A drawer for a vehicle's air supply, pulled out by hand through a side door on to a pallet truck. Positions in mm, y toward the door.

- Two rails carry it from x ±250 outward, 3 mm above the floor, between lips 551 apart. They run from y -290 to 410.
- M8 threads in the floor under the rails at (±262, 390).
- Compressors at (-185, -150) and (-160, 120), each on four rubber buffers with 8 mm M6 studs at ±62, ±70.
- Units with 6 mm ears and M6 screws: valve block (195, -85) at ±40, ±185; safety valve (60, -150) at 0, ±65; regulator (170, 290) at ±40, ±85; drains (-30, 30) and (60, 30) at 0, ±45; bottle (-180, 330) at 0, ±55; switch (0, 225) at 0, ±100.
- 23 kg in all, vibrating.
- Ten a year.

The rails fix the width: 550 mm slides between lips 551 apart. The length is theirs too, 700 mm.

A flat 10 mm plate of 5052 needs no folded edges. With 23 kg spread over the 500 mm between the rails it sags about 0.1 mm. The thickness also gives every unit a thread in the plate: an M6 x 16 screw through a 6 mm ear ends flush with the underside, so nothing drags on the floor 3 mm below. The buffers' 8 mm studs fit in the same way.

Everything done by hand is at the door. Two 9 mm holes take the M8 screws that hold the drawer, 20 mm from its front edge. Between them is a hand hole of 120 x 40 mm to pull it by.

The outline and hand hole are laser-cut; the 26 threads and the screw holes are drilled in a jig.

The part in CadQuery (millimetres):

```python
"""Compressor tray."""

import cadquery as cq

MOUNT_HOLE = 13.5
TRAY_T = 10
DRAWER = (550, 700)
DRAWER_Y = 60
DRAWER_SCREW_X = 262
DRAWER_SCREW_IN = 20
HAND_HOLE, HAND_HOLE_IN = (120, 40), 45
EAR = 20
CASES = {  # length, width, height, number of sockets
    "Servo drive": (130, 220, 60, 8), "Gyro": (90, 90, 70, 2), "Contactor": (66, 90, 66, 6), "Main contactor": (66, 90, 66, 6), "Main fuse": (70, 120, 45, 4),
    "Distributor": (130, 190, 60, 8), "Branch breaker": (70, 130, 45, 6), "Compressor breaker": (70, 90, 45, 4), "Brake relay": (66, 84, 40, 6),
    "Converter": (130, 170, 55, 4), "Buffer battery": (190, 76, 110, 2), "Vehicle controller": (190, 250, 75, 16),
    "Safety controller": (120, 430, 90, 28), "Sensor hub": (70, 210, 35, 14), "Wireless client": (80, 110, 40, 2),
    "Valve block": (110, 350, 70, 22), "Safety valve": (70, 110, 80, 4), "Filter regulator": (110, 150, 90, 8),
    "Condensate drain": (60, 70, 70, 4), "Condensate bottle": (90, 90, 100, 4), "Enabling switch": (100, 180, 16, 4),
    "Battery fuse": (60, 76, 35, 2), "Battery plug": (70, 76, 35, 4), "Battery isolator": (100, 110, 60, 6), "Charge coupler": (110, 150, 50, 8)}
AIR_TRAY = {"Valve block": [(195, -85)], "Safety valve": [(60, -150)], "Filter regulator": [(170, 290)], "Condensate drain": [(-30, 30), (60, 30)],
            "Condensate bottle": [(-180, 330)], "Enabling switch": [(0, 225)]}
COMPRESSORS = [(-185, -150), (-160, 120)]
COMPRESSOR_FEET = (62, 70)
CLEAR = {3: 3.4, 4: 4.5, 5: 5.5, 6: 6.6, 8: 9, 10: 11, 12: MOUNT_HOLE}


def four(x, y):
    """The corners of a rectangle about the origin."""
    return [(-x, -y), (-x, y), (x, -y), (x, y)]


def moved(points, x=0, y=0):
    return [(p[0] + x, p[1] + y) for p in points]


def slab(length, width, height, radius, at=(0, 0, 0)):
    """A plate or pocket with round corners, standing on at."""
    return (
        cq.Workplane("XY")
        .box(length, width, height, centered=(True, True, False))
        .edges("|Z")
        .fillet(radius)
        .translate(at)
    )


def case_screws(name):
    length, width = CASES[name][:2]
    x, y = length / 2 - 15, (width + EAR) / 2
    return four(x, y) if length > 100 else [(0, -y), (0, y)]


def unit_screws(layout):
    return [p for name, places in layout.items() for at in places for p in moved(case_screws(name), *at)]


BUFFERS = [p for at in COMPRESSORS for p in moved(four(*COMPRESSOR_FEET), *at)]
DRAWER_FRONT = DRAWER_Y + DRAWER[1] / 2
DRAWER_SCREWS = [(s * DRAWER_SCREW_X, DRAWER_FRONT - DRAWER_SCREW_IN) for s in (-1, 1)]


def drawer(threads):
    """Held by two screws just behind its door, and drawn by its hand hole on to a pallet truck."""
    return (
        slab(*DRAWER, TRAY_T, 10, (0, DRAWER_Y, 0))
        .cut(slab(*HAND_HOLE, TRAY_T, 15, (0, DRAWER_FRONT - HAND_HOLE_IN, 0)))
        .faces(">Z").workplane(origin=(0, 0, 0))
        .pushPoints(DRAWER_SCREWS).hole(CLEAR[8])
        .faces(">Z").workplane(origin=(0, 0, 0))
        .pushPoints(threads).hole(6)
    )


plate = drawer(unit_screws(AIR_TRAY) + BUFFERS)

result = plate
```
